A drone's flight controller, 54 x 40 x 15 mm and 45 g, is taped down over the middle of an open electronics bay, and this part carries it. It is held by M3 screws on four posts at radius 79 mm, at 30°, 150°, 210° and 330° from the controller's long axis, and must stay within a radius of 95 mm and 25 mm above the posts. Leads drop into the bay at both ends of the controller, the rotor blades shake everything at 117 Hz in hover, and 3,000 are needed a year.

The controller measures motion, so its seat must not ring at the blades' 117 Hz. A flat plate spanning 137 mm between posts is soft in the middle. I keep the plate at 2 mm and give it two ribs, 16 mm high and 1.5 mm thick at the root, at 28 mm either side of the centre line. They clear the 40 mm controller by about 7 mm each. My estimate is a first frequency of about 236 Hz, to be tested. That is well clear of 117 Hz, but it falls on the blades' weaker second harmonic, 234 Hz, so the test must shake the loaded deck at both.

The ribs are 146 mm long at the foot and slope to 100 mm at the crest, and a 1 mm radius eases each root. Slots of 44 x 14 mm at 50 mm either side of the centre let the leads down beyond the controller's ends. The screw holes are 3.8 mm, to take up moulding scatter. PA6-GF30 is stiff for its weight, and plate and ribs come out of a plain two-part mould.

The part in build123d (millimetres):

```python
"""Deck."""

from math import cos, radians, sin, tan
from build123d import *

DRAFT = 0.6  # degrees, on mouldings
SIDES = (-1, 1)
ARM_ANGLES = [30 + 60 * k for k in range(6)]
RIB_OFFSET = 17
COVER_SCREW_R = 79
DECK_T = 2
DECK_ANGLES = (30, 150, 210, 330)
BELLY_R = 86
DECK_SLOT_X, DECK_SLOT = 50, (44, 14)
DECK_RIB_Y, DECK_RIB_H, DECK_RIB_T, DECK_RIB_R = 28, 16, 1.5, 1  # two ribs keep the controller from ringing with the rotors' blades
DECK_RIB_FOOT, DECK_RIB_CREST = 73, 50  # half lengths


def polar(along, across, angle):
    """A point of a frame that is turned about z."""
    c, s = cos(radians(angle)), sin(radians(angle))
    return along * c - across * s, along * s + across * c


def outline(points, radius=0.0, grow=0.0):
    """A flat face through corners, grown all round and then rounded."""
    area = sum(a[0] * b[1] - b[0] * a[1] for a, b in zip(points, [*points[1:], points[0]]))
    with BuildSketch() as shape:
        Polygon(*(points if area > 0 else points[::-1]), align=None)
        if grow:
            offset(amount=grow, kind=Kind.INTERSECTION)
        if radius:
            fillet(shape.vertices(), radius)
    return shape.face()


def oblong(x0, x1, y0, y1, radius=0.0, grow=0.0):
    return outline([(x0, y0), (x1, y0), (x1, y1), (x0, y1)], radius, grow)


def ring_plan(r, grow=0.0, radius=0.0, half=RIB_OFFSET):
    """The twelve-sided outline of the deck."""
    return outline([polar(r, s * half, a) for a in ARM_ANGLES for s in SIDES], radius, grow)


def deck_rib():
    """A rib along x, with a strip of the deck under it; its ends slope down to the deck."""
    top, root = DECK_T + DECK_RIB_H, DECK_RIB_T / 2
    tip = root - DECK_RIB_H * tan(radians(DRAFT))
    corner = [(DECK_RIB_FOOT, DECK_T), (DECK_RIB_FOOT, top), (DECK_RIB_CREST, top)]
    with BuildPart() as rib:
        with BuildSketch(Plane.YZ) as section:
            add([oblong(-2 * DECK_T, 2 * DECK_T, 0, DECK_T), outline([(-root, DECK_T), (root, DECK_T), (tip, top), (-tip, top)])])
            fillet(section.vertices().sort_by_distance((0, DECK_T))[:2], DECK_RIB_R)
        extrude(amount=DECK_RIB_FOOT, both=True)
        with BuildSketch(Plane.XZ):
            add([outline([(s * x, z) for x, z in corner]) for s in SIDES])
        extrude(amount=2 * DECK_T, both=True, mode=Mode.SUBTRACT)
    return rib.part


with BuildPart() as deck:
    with BuildSketch():
        add(ring_plan(BELLY_R, radius=5))
        with Locations([polar(COVER_SCREW_R, 0, a) for a in DECK_ANGLES]):
            Circle(3.8 / 2, mode=Mode.SUBTRACT)
        with GridLocations(2 * DECK_SLOT_X, 0, 2, 1):
            SlotOverall(*DECK_SLOT, rotation=90, mode=Mode.SUBTRACT)
    extrude(amount=DECK_T)
    add([deck_rib().moved(Pos(0, s * DECK_RIB_Y)) for s in SIDES])

result = deck.part
```
